Eighty thousand of these a year will carry the rotors of a drone's motors, each turning at up to 4,500 rpm with 1.2 N m and 45 N of upward thrust, outdoors. Taking z = 0 at the propeller's face of the rotor bell, the bell has a 7.96 mm bore up to z = 7; two bearings of 8 mm bore sit at z = 7 to 12 and 22 to 27, with a spacer between their inner rings; and a propeller hub 4 mm thick, with an 8.2 mm hole, lies below z = 0 and needs centring. At rest the rotor hangs, so the inner rings must be drawn against the bell from above, with nothing higher than z = 31.

Bearings, bell and propeller all want the same 8 mm, so the shaft stays one plain diameter that is ground in a single pass. The propeller is screwed to the bell, so the torque bypasses the shaft; even all of it would give only about 12 MPa of shear, so strength isn't the issue. Wear and scoring at the fits are: I use stainless 420, turned, hardened to 50 HRC and then ground.

It runs from z = -3.5 to 26.7, 30.2 mm in all. The lower end stands 3.5 mm into the propeller hub and centres it, without passing the hub's 4 mm. The upper end stops 0.3 mm below the top bearing's face. A washer there therefore presses on the inner ring and not on the shaft.

An M4 thread 8.5 mm deep in that end takes the screw that pulls the rings, spacer and bell together. A groove and clip would leave end play. Both ends have 0.3 mm chamfers to start the press fit.

CAD program (CadQuery, mm):

```python
"""Motor shaft. The bell's propeller face, z = 0 in the brief, lies at z = -52 here."""

import cadquery as cq

PITCH = 0.7
BELL_Z = -52
SHAFT_D = 8
BEARING_TOP = -25

SHAFT_TOP = BEARING_TOP - 0.3
SHAFT_END = BELL_Z - 3.5

# M4 tapped hole, with the drill's point
tap = 4
tap_depth = 8.5
r = (tap - PITCH) / 2
depth = tap_depth + 3 * PITCH

SHAFT_HOLE = (
    cq.Workplane("XZ", origin=(0, 0, SHAFT_TOP))
    .polyline([
        (0, 0.5),
        (tap / 2, 0.5),
        (tap / 2, -tap_depth),
        (r, -tap_depth),
        (r, -depth),
        (0, -depth - 0.6 * r),
    ])
    .close()
    .revolve(360, (0, 0), (0, 1))
)

shaft = (
    cq.Workplane("XY", origin=(0, 0, SHAFT_END))
    .circle(SHAFT_D / 2)
    .extrude(SHAFT_TOP - SHAFT_END)
    .edges("%CIRCLE")
    .chamfer(0.3)
    .cut(SHAFT_HOLE)
)

result = shaft
```
